A cargo drone's winch hangs under a flat floor between two upright supports, and this one carries the drum's free end. Measured from the floor's underside where the hook's line drops, its inner face stands 28.5 mm to one side; it takes a 10 mm bush for the drum at 208 mm aft and 38.5 down, the M5 end of the guide wheel's axle at 8 aft and 10.5 down, and a cross bar with M3 threads at 5.5 fore and aft, 24 down, while the floor has M4 threads 20 mm from the line's plane at 30, 148 and 230 aft. The line pulls with up to 150 N and turns from level to vertical over the guide wheel, a cover leaves 28 mm of depth at the front growing to 77 at 164 aft, and the winch maker needs 1,000 a year.

One strip of sheet with one bend makes both the upright cheek and the foot that screws to the floor. 5052-H32 in 3 mm bends to a 3 mm radius without cracking. At 1,000 a year laser cutting avoids a press tool.

The foot turns inward, under the floor's threads. The guide wheel pulls each support down with half of 150 N. On a 10 mm lever to the screws that makes 0.75 N m, or 17 MPa if only 30 mm of foot carries it.

The cheek is 59 mm deep, which leaves metal below the drum's bush. Toward the front its lower corner is cut off at a slant to stay inside the cover. A window of 76 × 20 mm between guide wheel and drum saves 12 g where little load passes.

Drum and guide wheel must stay parallel, so the holes for bush, axle and cross bar are finished in one jig after bending.

CAD program (build123d, mm):

```python
"""Bearing bracket. x counts from the cheek's inner face toward the hook's line, which drops at x = 28.5; y runs aft from the line, and z up from the floor's underside."""

from math import radians, tan
from build123d import *

FLOOR_BACK = 142
DRUM_Y = 208
DRUM_DROP = 38.5
CHEEK_T = 3
SHEAVE_D = 14
SHEAVE_DROP = 10.5
LINE_D = 2
SHEAVE_Y = (SHEAVE_D + LINE_D) / 2
DOCK_DROP = 21
DOCK_W = 18
DOCK_T = 6
DOCK_SCREWS = (-5.5, 5.5)
BRACKET_Y, BRACKET_FOOT = (-DOCK_W / 2, DRUM_Y + 29), 15
BRACKET_SCREWS = [(8.5, y) for y in (30, FLOOR_BACK + 6, BRACKET_Y[1] - 7)]  # from the cheek, y
X, Y, Z = Vector(1, 0, 0), Vector(0, 1, 0), Vector(0, 0, 1)
CUT = Mode.SUBTRACT


def slope(angle):
    return tan(radians(angle))


def pin(at, way, d, length, draft=0, mode=Mode.ADD):
    """A round boss or hole in the part that is being built; it narrows by the draft."""
    plane = Plane(at, z_dir=way)
    add(Solid.make_cone(d / 2, d / 2 - length * slope(draft), length, plane) if draft else Solid.make_cylinder(d / 2, length, plane), mode=mode)


def shrunk(points, by):
    """A polygon with every side moved inward."""
    corners = [Vector(p) for p in points]
    turn = 1 if sum(a.cross(b).Z for a, b in zip(corners, corners[1:] + corners[:1])) > 0 else -1
    normals = [Z.cross(b - a).normalized() * turn for a, b in zip(corners, corners[1:] + corners[:1])]
    return [tuple(p + (m + n) * (by / (1 + m.dot(n))))[:2] for p, m, n in zip(corners, normals[-1:] + normals, normals)]


def faceted(rows):
    """A solid with flat sides through polygons whose sides are parallel."""
    sides = [[a[k - 1], a[k], b[k], b[k - 1]] for a, b in zip(rows, rows[1:]) for k in range(len(a))]
    return Solid(Shell([Face(Wire.make_polygon(p)) for p in [rows[0], rows[-1], *sides]])).fix()


def prism(points, plane, height, draft=0, back=0):
    """A polygon drawn out from its plane, and back from it, with draft both ways."""
    levels = [-back, 0, height] if back and draft else [-back, height]
    return faceted([[plane.from_local_coords((*p, z)) for p in shrunk(points, abs(z) * slope(draft))] for z in levels])


def pad(points, plane, height, draft=0, back=0, mode=Mode.ADD):
    add(prism(points, plane, height, draft, back), mode=mode)


def bent(outside, t, plane):
    """The section of a sheet that is bent along an open line of outside corners, with an inside radius of one thickness."""
    corners = [Vector(p) for p in outside]
    turn = 1 if (corners[1] - corners[0]).cross(corners[2] - corners[1]).Z > 0 else -1
    first, last = (Z.cross(b - a).normalized() * turn * t for a, b in (corners[:2], corners[-2:]))
    inside = [corners[0] + first, *shrunk(outside, t)[1:-1], corners[-1] + last]
    with BuildSketch(plane) as section:
        with BuildLine():
            FilletPolyline(*corners, radius=2 * t)
            FilletPolyline(*inside, radius=t)
            Line(corners[0], inside[0])
            Line(corners[-1], inside[-1])
        make_face()
    return section.sketch


BRACKET_LINE = [(-CHEEK_T, -DRUM_DROP - 20.5), (-CHEEK_T, 0), (BRACKET_FOOT, 0)]
BRACKET_CORNER = [(BRACKET_Y[0] - 1, -27), (BRACKET_Y[0] - 1, -60), (114, -60)]  # cut away for the cover: y, z
WINDOW_Y, WINDOW_SIZE = DRUM_Y - 79, (76, 20, 3)  # lightens the cheek: length, height, corner radius
DOCK_HOLES = [(y, -DOCK_DROP - DOCK_T / 2, 3.2) for y in DOCK_SCREWS]
BEARING_CHEEK_HOLES = [(DRUM_Y, -DRUM_DROP, 10), (SHEAVE_Y, -SHEAVE_DROP, 5.1), *DOCK_HOLES]
side = 1
holes = BEARING_CHEEK_HOLES

with BuildPart() as bracket:
    extrude(bent([(side * x, z) for x, z in BRACKET_LINE], CHEEK_T, Plane.XZ.offset(-BRACKET_Y[0])), BRACKET_Y[1] - BRACKET_Y[0], dir=Y)
    pad(BRACKET_CORNER, Plane.YZ, 5, back=5, mode=CUT)
    with BuildSketch(Plane.YZ), Locations((WINDOW_Y, -DRUM_DROP)):
        RectangleRounded(*WINDOW_SIZE)
    extrude(amount=CHEEK_T, both=True, mode=CUT)
    for y, z, d in holes:
        pin((0, y, z), -X * side, d, CHEEK_T, mode=CUT)
    for x, y in BRACKET_SCREWS:
        pin((side * x, y, 0), -Z, 4.5, CHEEK_T, mode=CUT)

result = bracket.part
```
